This hub joins a robot's tyre to its gearmotor. Distances run outward along the shaft from the gearbox's back, where the robot's frame also ends. The gearbox is 16 mm across up to 10.5, a bush collar of 6 mm follows to 11.3 and a retaining ring of 5 mm to 11.8. The 2.98 mm shaft ends at 24.2 and has a flat, 1 mm from its axis, from 12.7 on. The silicone tyre is 20 mm wide with a 21 mm bore and wants 5 to 10 % of stretch. The wheel must end within 30 mm of the datum, and its load should stand close to the bush. Stall torque is 35 N·mm at most. We need 400 a year, and pupils take them off and refit them.

To bring the tyre close to the bush, the hub has to reach back over the gearbox. A pocket 18 mm across leaves 1 mm round it. At 10.8 mm deep, its floor stops on the retaining ring when the hub's inner face is 1 mm clear of the frame. The tyre's middle then stands 1.7 mm beyond the bush, and the hub ends at 24.5.

The seat is 22.5 mm across, which stretches the tyre by 7 %. It is 20.5 mm long between flanges of 26.5 mm that keep the tyre from walking off.

An M4 thread through the seat takes a set screw on to the flat. At stall the flat's edge sees 35 / 1.1 = 32 N. The tyre covers the screw.

Aluminium 6061 takes repeated tightening of that thread. Seat, pocket and the 3 mm bore are turned in one chucking, so they run true. The outer face has six shallow blind holes.

The model, in FreeCAD:

```python
"""Wheel hub. z runs outward along the shaft from the hub's inner face, which stands 1 mm beyond the gearbox's back."""

import math
import FreeCAD as App
import Part
from FreeCAD import Vector

HUB_X, HUB_L = 46, 23.5  # inner face from the robot's centreline, length
HUB_FLANGE_D, HUB_FLANGE_T, HUB_SEAT_D, HUB_CHAMFER = 26.5, 1.5, 22.5, 0.3
HUB_POCKET_D = 18  # takes the gearbox's nose
HUB_BORE = 3  # reamed H7 for the 3 mm motor shaft
FACE_HOLE_D, FACE_HOLE_DEPTH, FACE_HOLE_R, FACE_HOLE_STEP = 2.5, 3, 7.5, 28
FACE_HOLE_ANGLES = [group + step * FACE_HOLE_STEP for group in (0, 180) for step in (-1, 0, 1)]
SET_SCREW_M = 4
SET_SCREW_AT = 17.5
SET_TAP_DRILL, SET_DRILL_PAST = 3.3, 2  # the tap drill runs on past the axis
DRILL_POINT = 118
MOTOR_X = 45  # from the robot's centreline; the gearbox's back stops against the frame's edge
GEARBOX_L = 10.5
OUT_BUSH_COLLAR_T = 0.8
RING_T = 0.4
END_PLAY = 0.1
RING_Z = GEARBOX_L + OUT_BUSH_COLLAR_T + END_PLAY
HUB_POCKET_L = MOTOR_X + RING_Z + RING_T - HUB_X  # pushed home, the hub stops on the shaft's ring, 1 clear of the frame


def drilled(mouth, direction, diameter, depth):
    """What a twist drill takes out from its mouth along a direction, its point included."""
    point = diameter / 2 / math.tan(math.radians(DRILL_POINT / 2))
    hole = Part.makeCylinder(diameter / 2, depth, mouth, direction)
    tip = Part.makeCone(diameter / 2, 0, point, mouth + direction * depth, direction)
    return hole.fuse(tip)


flange, seat, pocket, bore = HUB_FLANGE_D / 2, HUB_SEAT_D / 2, HUB_POCKET_D / 2, HUB_BORE / 2
c = HUB_CHAMFER
section = [(pocket + c, 0), (flange - c, 0), (flange, c), (flange, HUB_FLANGE_T),
           (seat, HUB_FLANGE_T), (seat, HUB_L - HUB_FLANGE_T),
           (flange, HUB_L - HUB_FLANGE_T), (flange, HUB_L - c), (flange - c, HUB_L),
           (bore + c, HUB_L), (bore, HUB_L - c), (bore, HUB_POCKET_L + c), (bore + c, HUB_POCKET_L),
           (pocket, HUB_POCKET_L), (pocket, c)]
profile = Part.makePolygon([Vector(x, 0, z) for x, z in section + section[:1]])
hub = Part.Face(profile).revolve(Vector(0, 0, 0), Vector(0, 0, 1), 360)

for angle in FACE_HOLE_ANGLES:
    a = math.radians(angle)
    mouth = Vector(FACE_HOLE_R * math.cos(a), FACE_HOLE_R * math.sin(a), HUB_L)
    hub = hub.cut(drilled(mouth, Vector(0, 0, -1), FACE_HOLE_D, FACE_HOLE_DEPTH))

mouth, inward = Vector(0, seat, SET_SCREW_AT), Vector(0, -1, 0)
hub = hub.cut(drilled(mouth, inward, SET_TAP_DRILL, seat + SET_DRILL_PAST))
hub = hub.cut(Part.makeCylinder(SET_SCREW_M / 2, seat, mouth, inward))  # M4

result = hub.removeSplitter()
Part.show(result)
```
